In the grip of a hand caulking gun, a spring must hold the trigger open with at least 100 N mm about its own post and let it fold through about 48° at each squeeze. The post is 6.4 mm wide, swelling to 7 mm across its longer way at the root, and belongs to one housing half. Along the post there is room from 1.1 mm on the other half's side of the centre plane to 9.1 mm on the post's side.

From the post's axis, one end can rest on a round boss of 4.6 mm radius, centred 16.5 mm out and 10.5 mm to the rear, on the post's side only. The other end must bear on the trigger's rear edge at the centre plane, about 15 mm out and 21 mm forward. It should stay wound up while the housing is open. Quantity: 100,000 a year.

A torsion coil on the post suits a turning load in so little room. I use 1.2 mm spring steel wire in about 6.4 turns with an 8 mm bore, as fitted with the trigger open. The program draws that state too. The free spring must be coiled 65° more open: about 6.2 turns, an 8.3 mm bore, and 112° between the legs instead of 47°.

At rest it is wound up 65° and gives about 120 N mm; fully squeezed, at 113°, about 210 N mm. The bending stress is then 32 × 210 / (π × 1.2³) = 1,240 MPa, which spring wire of this size carries. It is left-hand, so a squeeze winds it tighter. The bore shrinks to about 7.8 mm and still clears the post.

The coil is 9.5 mm long and sits 4 mm off the centre plane. That puts its turns on the post, so it does not need the second housing half to stay wound. One leg, 20 mm long, lies on the boss. The other runs 25 mm out at the centre plane and ends in a toe bent away by 45° on a 3 mm radius, so that a smooth bend and not the cut end slides on the trigger.

The part in FreeCAD (millimetres):

```python
"""Trigger spring, drawn as fitted with the trigger open, wound up 65° from its free shape.

The origin is on the post's axis at the coil's middle. X points out, Y forward and Z to the other housing half; the centre plane is at Z = 4.
"""

import FreeCAD as App
import Part
from FreeCAD import Vector
from math import cos, radians, sin, tan

COIL_R = 4.6
COIL_WIRE = 1.2
COIL_TURNS = 6
COIL_PITCH = 1.3
FIXED_LEG, FIXED_ANGLE, LIVE_LEG, LIVE_ANGLE, TOE_R, TOE_ANGLE, TOE_L = 20, -2.2, 25, 44.5, 3, 45, 5
COIL_ANGLE = 360 * COIL_TURNS + 180 + FIXED_ANGLE - LIVE_ANGLE
COIL_HALF = COIL_ANGLE / 360 * COIL_PITCH / 2


def slanted(angle, along, off, origin=(0, 0)):
    """The point so far along a line at that angle, and so far to its left."""
    c, s = cos(radians(angle)), sin(radians(angle))
    return origin[0] + along * c - off * s, origin[1] + along * s + off * c


toe_setback = TOE_R * tan(radians(TOE_ANGLE / 2))
knee = slanted(LIVE_ANGLE, LIVE_LEG + toe_setback, COIL_R)
bend_centre = slanted(LIVE_ANGLE, LIVE_LEG, COIL_R - TOE_R)

helix = Part.makeHelix(COIL_PITCH, 2 * COIL_HALF, COIL_R, 0, True)
helix.Placement = App.Placement(Vector(0, 0, -COIL_HALF), App.Rotation(Vector(0, 0, 1), FIXED_ANGLE - 90))
coil = helix.Edges[0]
coil_start, coil_end = coil.firstVertex().Point, coil.lastVertex().Point

fixed_end = Vector(*slanted(FIXED_ANGLE, FIXED_LEG, -COIL_R), -COIL_HALF)
bend_start = Vector(*slanted(LIVE_ANGLE, LIVE_LEG, COIL_R), COIL_HALF)
bend_middle = Vector(*slanted(LIVE_ANGLE - TOE_ANGLE / 2, 0, TOE_R, bend_centre), COIL_HALF)
bend_end = Vector(*slanted(LIVE_ANGLE - TOE_ANGLE, toe_setback, 0, knee), COIL_HALF)
toe_end = Vector(*slanted(LIVE_ANGLE - TOE_ANGLE, TOE_L, 0, knee), COIL_HALF)

path = Part.Wire(
    [
        Part.LineSegment(fixed_end, coil_start).toShape(),
        coil,
        Part.LineSegment(coil_end, bend_start).toShape(),
        Part.Arc(bend_start, bend_middle, bend_end).toShape(),
        Part.LineSegment(bend_end, toe_end).toShape(),
    ]
)

profile = Part.Wire(Part.makeCircle(COIL_WIRE / 2, fixed_end, coil_start - fixed_end))
result = path.makePipeShell([profile], True, False, 0)
Part.show(result)
```
